The tail of a crawling toy of 155 g must slide when its pivot is drawn forward and hold when it is pushed back, on smooth indoor floors. At rest it must bear up to 36 N, from a hand on the shell. Take the pivot axis as x = 0, rearward positive; it runs 12.3 mm above the floor. Two links with 6.3 mm eyes, 4.8 mm deep, have their inner faces at y = ±18, and each is kept on by a 3.1 mm peg, made for a 3.2 mm hole, whose barbs catch 7.9 mm below its head. The links are 9.6 mm wide and rise forward from the pivot, at 59.5° to the floor at full stretch and 74.5° with the tail drawn up. The front body comes to x = −19. Two stick-on foam pads measure 8.5 × 1.5 mm. Two brass eyelets, 4 mm across and 7.1 mm long under a 5.6 mm rim, join four 1.1 mm leads here, and tugs mustn't reach them. Picked up at full stretch, the tail may hang by only 8° or so. Production is 100,000 a year.

The height of the pivot can do the switching. Hard runners stand 11 mm ahead of it and the foam pads 14 mm behind. With friction of 0.25 for plastic and 1.0 for foam, moments about the pivot put 23 % of the load on the pads when drawn and 89 % when pushed. No moving part is needed. A skid near the end, 0.3 mm clear of the floor, catches further rocking.

The body is an ABS tray with 1.5 mm walls. A cored cross beam carries hollow 6 mm trunnions, and the pegs' barbs catch inside it; two slides form trunnions and peg holes. The front edge at x = −17 stays 2 mm from the front body.

Two posts hold the eyelets in six-sided holes, 0.09 mm tight on the lower 2.8 mm. Two hooks and a slotted rib on the beam grip the leads. Two lugs meet the links when the tail hangs by 8° at full stretch. Drawn up, the links stand 15° steeper, and the tail can hang by 23°.

The model, in build123d:

```python
"""Rear body."""

import math
from build123d import *

WALL = 1.5
RIB = 1.2
DRAFT = 1
RIB_DRAFT = 0.6
LEAD_IN = 0.3
GRIP = 0.09  # push fits, on the diameter
GRIP_L = 2.8  # straight land of a large push fit; the rest of it is drafted
FOOT_D = 9.6
PAD_T = 1.5
LEAD_SLOT = (1, 2.8)
PEG_D = 3.2
PEG_L = 7.9
BARB_L = 1.6
LINK_L, LINK_W, LINK_T, LINK_HUB = 74, 9.6, 3, 4.8
TRUNNION_D = 6
REAR_LINK_Y = 18
REAR_PEG_Y = REAR_LINK_Y + LINK_HUB + 0.3
FRONT_PIVOT, REAR_PIVOT_Z, FRONT_ANGLE = Vector(51, 0, 23), 12.3, 45.8
TAIL_FRONT, TAIL_STEP, TAIL_END, TAIL_W, TAIL_CORNER = -17, 5.5, 40.3, 39, 12.5
TAIL_BELLY, TAIL_TOP, TAIL_NECK_W = 9.2, 17.5, 35.6
TAIL_FLOOR = TAIL_BELLY + WALL
BEAM_W, BEAM_TOP = 8.4, 15.6
RUNNERS, RUNNER_EDGE = [(-11, -11.5), (-11, 11.5)], 2.5
REAR_FEET = [(14, -5.3), (14, 5.3)]
TAIL_SKID_X, TAIL_SKID_D, TAIL_SKID_Z = 37.4, 5.6, 0.3  # catches it if it rocks further back
DROOP, STOP_AT, STOP_T = 8, 7.5, 2.4  # two lugs meet the rear links when the tail hangs by this angle at full stretch
TERMINALS, TERMINAL_D, TERMINAL_TOP = [(29.5, -11.8), (29.5, 11.8)], 7, 16.6
HOOK_X, HOOK_L, HOOK_Y, HOOK_Z = 16, 4, (13.6, 16.7), TAIL_FLOOR + 0.85  # hooks that pinch the battery leads into their windows
ANCHOR_Y, ANCHOR_TOP = -7, 19.4  # slotted rib on the beam that grips the motor leads
EYELET_D = 4
BASE = (Align.CENTER, Align.CENTER, Align.MIN)
HANG = (Align.CENTER, Align.CENTER, Align.MAX)


def sin(degrees):
    return math.sin(math.radians(degrees))


def cos(degrees):
    return math.cos(math.radians(degrees))


def tan(degrees):
    return math.tan(math.radians(degrees))


front_frame = Plane(FRONT_PIVOT, (cos(FRONT_ANGLE), 0, sin(FRONT_ANGLE)), (-sin(FRONT_ANGLE), 0, cos(FRONT_ANGLE)))
APEX = FRONT_PIVOT + front_frame.x_dir * LINK_L
REAR_ANGLE = math.degrees(math.asin((APEX.Z - REAR_PIVOT_Z) / LINK_L))


def drafted(sketch, root, tip, angle=RIB_DRAFT, mode=Mode.ADD):
    """Extrudes a sketch from the height root to the height tip; it narrows toward the tip."""
    prisms = [Solid.extrude(face, (0, 0, tip - root)) for face in sketch.faces()]
    neutral = Plane((0, 0, 0), z_dir=(0, 0, tip - root))
    solids = [Pos(0, 0, root) * p.draft(p.faces() - p.faces().filter_by(Plane.XY), neutral, angle) for p in prisms]
    return add(solids, mode=mode)


def rib(length, width, root, tip, angle=RIB_DRAFT, mode=Mode.ADD):
    """A drafted rib or window, with these sizes at its root."""
    return drafted(Face.make_rect(length, width), root, tip, angle, mode)


def boss(d, root, tip, angle=RIB_DRAFT, mode=Mode.ADD):
    """A drafted boss or cored hole, d across at its root."""
    return drafted(Face(Wire.make_circle(d / 2)), root, tip, angle, mode)


def seat(d, mouth, end):
    """A straight hole with a lead-in at its mouth."""
    with Locations(Location((0, 0, mouth), (180 * (end < mouth), 0, 0))):
        Cylinder(d / 2, abs(end - mouth), align=BASE, mode=Mode.SUBTRACT)
        Cone(d / 2 + LEAD_IN, d / 2, LEAD_IN, align=BASE, mode=Mode.SUBTRACT)


def pin(d, root, tip):
    """A straight pin with a lead-in at its tip."""
    with Locations(Location((0, 0, root), (180 * (tip < root), 0, 0))):
        Cylinder(d / 2, abs(tip - root) - LEAD_IN, align=BASE)
        with Locations((0, 0, abs(tip - root))):
            Cone(d / 2, d / 2 - 0.8 * LEAD_IN, LEAD_IN, align=HANG)


def foot(belly, sole=PAD_T, edge=0.3):
    """A cored foot with a round edge; a sole above the floor takes a pad."""
    with BuildPart(mode=Mode.PRIVATE) as post:
        boss(FOOT_D, belly, sole, DRAFT)
        fillet(post.edges().group_by(Axis.Z)[0], edge)
    add(post.part)
    boss(FOOT_D - 2 * WALL, belly + WALL, sole + WALL + edge / 5, DRAFT, Mode.SUBTRACT)


def across(y, x=0, z=0):
    """A place on a pivot axis, with z pointing outward."""
    return Plane((x, y, z), (1, 0, 0), (0, y, 0)).location


def hook_windows():
    """Openings in the floor through which the cavity forms the undersides of the lead hooks."""
    with BuildPart() as windows:
        with Locations(*[(HOOK_X, side * (HOOK_Y[0] + HOOK_Y[1] + 0.6) / 2) for side in (-1, 1)]):
            rib(HOOK_L + 1, HOOK_Y[1] + 0.6 - HOOK_Y[0], TAIL_BELLY, HOOK_Z)
    return windows.part


def make_droop_stop():
    """A lug under a rear link's front edge; its top lies along that edge when the tail hangs."""
    slope = REAR_ANGLE - DROOP
    meets = Vector(0, REAR_PIVOT_Z) + Vector(-cos(slope), sin(slope)) * STOP_AT - Vector(sin(slope), cos(slope)) * LINK_W / 2
    rise = Vector(-1, tan(slope)) * STOP_T / 2
    with BuildPart() as stop:
        with BuildSketch(Plane.XZ):
            Polygon((meets.X - STOP_T, TAIL_BELLY), (meets.X + STOP_T / 2 + 0.1, TAIL_BELLY), meets - rise, meets + rise, meets + rise - Vector(RIB - 0.1, 0), align=None)
        extrude(amount=LINK_T, both=True)
        rib(4 * BEAM_W, LINK_T + WALL, TAIL_BELLY, TAIL_TOP, mode=Mode.INTERSECT)
    return stop.part


with BuildPart() as tail:
    with BuildSketch(mode=Mode.PRIVATE) as plan:
        with Locations((TAIL_STEP, 0)):
            Rectangle(TAIL_END - TAIL_STEP, TAIL_W, align=(Align.MIN, Align.CENTER))
        fillet(plan.vertices().group_by(Axis.X)[-1], TAIL_CORNER)
    drafted(plan.sketch, TAIL_BELLY, TAIL_TOP, DRAFT)
    fillet(tail.edges().group_by(Axis.Z)[-1], 0.4)
    with BuildSketch(mode=Mode.PRIVATE) as room:
        Rectangle(TAIL_END - WALL, TAIL_W - 2 * WALL, align=(Align.MIN, Align.CENTER))
        fillet(room.vertices().group_by(Axis.X)[-1], TAIL_CORNER - WALL)
    drafted(room.sketch, TAIL_TOP, TAIL_FLOOR, DRAFT, Mode.SUBTRACT)
    with BuildSketch(Plane.XY.offset(TAIL_BELLY)):
        with Locations((TAIL_FRONT, 0)):
            Rectangle(TAIL_STEP + 1 - TAIL_FRONT, TAIL_NECK_W, align=(Align.MIN, Align.CENTER))
        fillet(vertices().group_by(Axis.X)[0], 2)
    extrude(amount=WALL)
    # cored cross beam with the link trunnions; the pegs' barbs catch inside it, over windows in the floor
    catch_y = REAR_PEG_Y - PEG_L
    rib(BEAM_W, TAIL_NECK_W, TAIL_FLOOR, BEAM_TOP)
    rib(BEAM_W - 2 * WALL, 2 * catch_y, BEAM_TOP, TAIL_BELLY, mode=Mode.SUBTRACT)
    with Locations((0, 0, TAIL_BELLY)):
        Box(BEAM_W - WALL, 2 * (catch_y - BARB_L - 0.8), WALL, align=BASE)
    with Locations(*[across(side * REAR_PEG_Y, 0, REAR_PIVOT_Z) for side in (-1, 1)]):
        pin(TRUNNION_D, TAIL_NECK_W / 2 - 1 - REAR_PEG_Y, 0)
        seat(PEG_D, 0, -PEG_L - 0.5)
    with Locations((0, ANCHOR_Y)):
        rib(BEAM_W - WALL, WALL, TAIL_FLOOR, ANCHOR_TOP)
        rib(LEAD_SLOT[0], 2 * WALL, ANCHOR_TOP, ANCHOR_TOP - LEAD_SLOT[1], DRAFT, Mode.SUBTRACT)
    with Locations(*[(0, side * (TAIL_NECK_W / 2 + WALL / 2)) for side in (-1, 1)]):
        add(make_droop_stop())
    with Locations(*RUNNERS):
        foot(TAIL_BELLY, 0, RUNNER_EDGE)
    with Locations(*REAR_FEET):
        foot(TAIL_BELLY)
    # hollow skid under the tail
    with Locations((TAIL_SKID_X, 0)):
        boss(TAIL_SKID_D, TAIL_BELLY, TAIL_SKID_Z + 2.2, 5)
        with Locations((0, 0, TAIL_SKID_Z + 2.25)):
            Sphere(2.25)
        boss(3.4, TAIL_TOP, TAIL_SKID_Z + 2.2, 2, Mode.SUBTRACT)
    # terminal posts with six-sided holes for the eyelets
    with Locations(*TERMINALS):
        boss(TERMINAL_D, TAIL_FLOOR, TERMINAL_TOP)
    with BuildSketch(Plane.XY.offset(TAIL_BELLY)) as holes:
        with Locations(*TERMINALS):
            RegularPolygon((EYELET_D - GRIP) / 2, 6, major_radius=False)
    extrude(amount=GRIP_L, mode=Mode.SUBTRACT)
    drafted(holes.sketch_local, TAIL_BELLY + GRIP_L, TERMINAL_TOP, -2, Mode.SUBTRACT)
    with Locations(*[(HOOK_X, side * (HOOK_Y[0] - RIB + HOOK_Y[1]) / 2) for side in (-1, 1)]):
        rib(HOOK_L, HOOK_Y[1] - HOOK_Y[0] + RIB, TAIL_FLOOR, HOOK_Z + RIB)
    add(hook_windows(), mode=Mode.SUBTRACT)

result = tail.part
```
